- Turns a steered wheel fork by rolling round a fixed slewing ring.
- Ring: 120 outside spur teeth, module 4, 20 degrees, 30 mm wide. Centre distance 280.
- Reducer shaft: 32 mm journal, 38 long above a shoulder, with a key 10 × 8 × 36 and an M10 thread in its end. The ring's teeth begin 11.5 above the shoulder.
- The reducer, with the pinion on it, must draw out through a 90 mm hole.
- Fork torque: 800 N m in use, 1,600 peak, both ways.
- Greased teeth, slow swings of up to 95 degrees each way.
- Needed: 40 a year.

The ring and the centre distance settle the tooth count: 2 × 280 / 4 − 120 = 20. The tip circle is then 88 mm, which just passes the 90 mm hole.

Peak torque puts 1,600 / 0.24 = 6.7 kN on a tooth. Over 28.5 mm of shared width that is about 6,700 / (28.5 × 4 × 0.32) = 183 MPa at the root. Bar of 42CrMo4, bought already tempered, carries this. It can still be hobbed, so there is no heat treatment afterwards to distort the teeth. The roots have a 1.8 mm radius, and each tooth is 0.2 mm thinner than nominal, so that the pair runs without binding.

The body is 40 mm long, 2 more than the journal, so a washer on the end screw clamps the pinion against the shoulder and not the shaft's own end. The bore is turned and the keyway broached right through.

The model, in CadQuery:

```python
"""Pinion."""

from math import acos, cos, degrees, hypot, pi, radians, sin, tan
import cadquery as cq

MODULE = 4
PINION_TEETH = 20
BACKLASH = 0.2
ROOT_R = 1.8
PINION_W = 40
PINION_BORE = 32
KEY = (10, 8, 36)
KEYWAY_TO = PINION_BORE / 2 + 3.3


def polar(radius, angle):
    return radius * cos(radians(angle)), radius * sin(radians(angle))


def gear_outline(teeth, top=0):
    """Involute spur teeth, 20 degrees, with one tooth on +x; top runs the flanks on past the tip circle."""
    pressure, pitch_r = radians(20), MODULE * teeth / 2
    base_r, tip_r, root_r = pitch_r * cos(pressure), pitch_r + MODULE + top, pitch_r - 1.25 * MODULE
    start_r = max(base_r, root_r)

    def half_tooth(r):
        roll = acos(base_r / max(r, base_r))
        return degrees((pi * MODULE / 2 - BACKLASH) / (2 * pitch_r) + tan(pressure) - pressure - tan(roll) + roll)

    flank = [start_r + (tip_r - start_r) * k / 6 for k in range(7)]
    outline = cq.Workplane("XY").moveTo(*polar(root_r, -half_tooth(root_r)))
    for k in range(teeth):
        turn = 360 * k / teeth
        rising = [polar(r, turn - half_tooth(r)) for r in flank]
        falling = [polar(r, turn + half_tooth(r)) for r in reversed(flank)]
        if start_r > root_r:
            outline = outline.lineTo(*rising[0])
        outline = (
            outline.spline(rising[1:], includeCurrent=True)
            .threePointArc(polar(tip_r, turn), falling[0])
            .spline(falling[1:], includeCurrent=True)
        )
        if start_r > root_r:
            outline = outline.lineTo(*polar(root_r, turn + half_tooth(root_r)))
        outline = outline.threePointArc(
            polar(root_r, turn + 180 / teeth),
            polar(root_r, turn + 360 / teeth - half_tooth(root_r)),
        )
    return outline.close()


def make_pinion_blank():
    return (
        cq.Workplane("XY")
        .circle(MODULE * (PINION_TEETH + 2) / 2)
        .circle(PINION_BORE / 2)
        .extrude(PINION_W)
        .faces("|Z")
        .edges()
        .chamfer(1)
    )


teeth = (
    gear_outline(PINION_TEETH, top=1)
    .extrude(PINION_W)
    .edges("|Z")
    .filter(lambda edge: hypot(edge.Center().x, edge.Center().y) < MODULE * (PINION_TEETH / 2 - 1.2))
    .fillet(ROOT_R)
)
keyway = cq.Workplane("XY").box(KEYWAY_TO, KEY[0], PINION_W, centered=(False, True, False))

result = make_pinion_blank().intersect(teeth).cut(keyway)
```
